Round the soundhole of a guitar goes a dark ornamental ring that shows off pearl-like leaves and flowers cut from 1 mm sheet. It is glued into a recess 1.5 mm deep in the spruce top, between a trim ring of radius 43.1 mm and a spruce wall of radius 65.1 mm, and is scraped flush with the top afterwards. It carries no load of its own, but must stay flat through indoor changes of humidity; 12 are made a year, and the fewer different inlay shapes it needs, the better.

The ring needs a dark ground that takes fine pockets, so I rout it from rosewood. Its radii are 43.5 and 65 mm, which leaves 0.4 mm at the trim ring and 0.1 mm at the spruce for filler and glue. It is 1.5 mm thick, the depth of the recess. Pockets 1 mm deep then leave a 0.5 mm floor, weak in the hand but sound once it is glued down.

The pattern has 85 pieces from only four outlines: a basket at the bottom, two sizes of leaf and one floret, turned and tinted to look like more. It mirrors about the centre line. Every pocket is 0.4 mm larger than its piece all round, so the cutter's round corners do no harm, and black filler hides the gap against the dark wood.

The model, in CadQuery:

```python
"""Rosette."""

from math import cos, pi, sin
import cadquery as cq

BASS, TREBLE = -1, 1
VENEER = 1.5
ROSETTE_R = (43.5, 65)
SHELL_T = 1
GAP = 0.4


def lobes(d, count, bulge):
    return [(d / 2 * sin(2 * pi * k / count), d / 2 * cos(2 * pi * k / count), bulge) for k in range(count)]


def symmetric(*half):
    """A whole outline from its right half, drawn from top to bottom."""
    return [*half[:-1], *[(-a[0], a[1], b[2]) for a, b in zip(half[:0:-1], half[-2::-1])]]


def leaf(length, width):
    return [(0, length / 2, width / 2), (0, -length / 2, width / 2)]


OUTLINES = {
    "small leaf": leaf(11, 3.4), "tiny leaf": leaf(6.5, 2.4),
    "floret": lobes(7.4, 5, 1.8),
    "basket": symmetric((0, 5, 0.6), (5, 5, 0.6), (10, 5.5, 0.6), (13, 4, -0.8), (9.5, -4, 0.3), (0, -5, 0)),
}
SHAPES = {"Abalone leaf": "small leaf", "Abalone sprig": "tiny leaf", "Gold floret": "floret", "Abalone floret": "floret"}


def both(*spots):
    """Spots (x, y, turn) on the treble side, and their mirror images."""
    return [(s * x, y, s * turn) for x, y, turn in spots for s in (TREBLE, BASS)]


ROSETTE_INLAY = {
    "Basket": [(0, -57.5, 0)], "Small leaf": both((6.5, 48, 125), (14.5, 49, -175), (12, 60, 80)),
    "Tiny leaf": both((8, 56, 80), (45.5, 16.5, 115), (46.5, -19, 95)),
    "Abalone leaf": both((45, 36.5, -45), (38, 27, 40), (59.5, 12, 0), (50.5, 2.5, -65), (56.5, -23.5, -40), (38, -37.5, 95), (47.5, -36.5, -10), (31, -50, -10),
                     (16, -52.5, -15), (56, -17, -75)),
    "Abalone sprig": both((57.5, 22, 0), (46, 6.5, 0), (59.5, 3.5, -55), (43, 29, 10), (11, -46.5, 110), (19.5, -45.5, 0), (59.5, -10.5, 0), (4, -48.5, -70),
                      (44.5, 21, -60), (31, -36.5, -45), (18.5, 46, 20), (51, 32.5, -85), (17.5, 54.5, 30)), "Floret": both((24.5, 52.5, 0), (50.5, 26, 0)),
    "Gold floret": both((51.5, 12.5, 0), (50.5, -11.5, 0), (38.5, -44, 0), (39.5, -30.5, 5), (26.5, 41.5, 5)),
    "Abalone floret": both((35, 47, 0), (35, 37, 0), (55, -3, 0), (26, -43.5, 0), (22.5, -54, 0), (48, -26, 0)),
}


def shape_of(name):
    return SHAPES.get(name, name.lower())


def bed(shape, gap=GAP):
    """The recess that takes a shell."""
    outline = OUTLINES[shape]
    sketch = cq.Workplane("XY").moveTo(*outline[0][:2])
    for a, b in zip(outline, [*outline[1:], outline[0]]):
        sketch = sketch.sagittaArc(b[:2], a[2])
    return sketch.close().offset2D(gap).extrude(-SHELL_T).val()


def beds(inlay, gap=GAP):
    recesses = {shape: bed(shape, gap) for shape in OUTLINES}
    return [
        recesses[shape_of(name)].moved(cq.Location((x, y, 0), (0, 0, 1), turn))
        for name, spots in inlay.items()
        for x, y, turn in spots
    ]


def make_ring(inner, outer):
    return cq.Workplane("XY").circle(outer).circle(inner).extrude(-VENEER)


rosette = make_ring(*ROSETTE_R).val().cut(*beds(ROSETTE_INLAY)).clean()

result = cq.Workplane(obj=rosette)
```
